We need a steel-screw anchor for a soft aluminium plate, 900 a year. A shoulder screw stands in it and holds a sprung block. The screw has a 12 x 40 mm shoulder, then 16 mm of M10 end, of which the first 3 mm is a 7.9 mm neck.

Take the plate's top face as datum. The underside of the screw's head must lie 31.5 mm above it. The plate is 25 mm thick, with an 18 H7 bore, counterbored 21.5 mm across and 3 mm deep from below. Nothing may stand out of either face.

The screw pulls upward with 200 N, and the block can strike its shoulder with 450 N sideways, 24 mm above the datum. The screw is tightened to 20 N m with thread locker and must come undone for service. The setting is a dusty weld shop.

With its head at 31.5 mm, a 40 mm shoulder ends 8.5 mm below the plate's top. I use that depth: a 12.04 mm socket holds the shoulder, so a side blow bends the full 12 mm and not the neck. Below it, M10 runs through the remaining 16 mm.

The wall round the socket is only 3 mm, so I take toughened 42CrMo4 bar. It is turned in one chucking, to keep socket, thread and outside true to each other, then blackened.

The bush goes in from below, and a 21 x 2.5 mm flange takes the pull. Only the fit resists the tightening torque, so the outside is 18.07 h7, 0.03 to 0.07 mm tight in its bore. I estimate that this holds 40 N m, to be tested. A 15° lead-in, 1.5 mm long, keeps the steel from shaving the aluminium. At 24.5 mm long, the bush ends 0.5 mm inside the plate.

CAD program (FreeCAD, mm):

```python
"""Limiter bush. Steel socket that locates a limiter by its shoulder and takes its thread. Origin: its upper face"""

import math
import FreeCAD as App
import Part
from FreeCAD import Vector

M10 = (10, 1.5, 8.5)
EDGE = 0.5
SHOULDER_D = 12
SHOULDER_SUNK, SHOULDER_PLAY = 8.5, 0.04  # in the bush, so that a side load bends the shoulder and not the neck
BUSH_D, BUSH_PRESS, BUSH_FLANGE_D, BUSH_FLANGE_T = 18, 0.07, 21, 2.5  # the flange takes the limiter's pull, and the press fit its tightening torque
BUSH_LEAD, BUSH_LEAD_ANGLE = 1.5, 15  # so that the bush doesn't shave its bore on the way in
BUSH_CBORE_L = 3
PLATE_T = 25


def tan(degrees):
    return math.tan(math.radians(degrees))


BUSH_L = PLATE_T - BUSH_CBORE_L + BUSH_FLANGE_T


def rim(part, d, z):
    """The round edges of that diameter at that height."""
    return [e for e in part.Edges if isinstance(e.Curve, Part.Circle) and abs(e.Curve.Radius - d / 2) < 1e-4 and abs(e.Curve.Center.z - z) < 1e-4]


radius = (BUSH_D + BUSH_PRESS) / 2
lead = Part.makeCone(radius, radius - BUSH_LEAD * tan(BUSH_LEAD_ANGLE), BUSH_LEAD, Vector(0, 0, -BUSH_LEAD))
body = Part.makeCylinder(radius, BUSH_L - BUSH_LEAD, Vector(0, 0, -BUSH_L))
flange = Part.makeCylinder(BUSH_FLANGE_D / 2, BUSH_FLANGE_T, Vector(0, 0, -BUSH_L))
bush = body.multiFuse([lead, flange]).removeSplitter()

hole = Part.makeCylinder(M10[0] / 2, BUSH_L + 2, Vector(0, 0, -BUSH_L - 1))
counterbore = Part.makeCylinder((SHOULDER_D + SHOULDER_PLAY) / 2, SHOULDER_SUNK + 1, Vector(0, 0, -SHOULDER_SUNK))
bush = bush.cut(hole).cut(counterbore).removeSplitter()
bush = bush.makeChamfer(EDGE, rim(bush, SHOULDER_D + SHOULDER_PLAY, 0))

result = bush
Part.show(result)
```
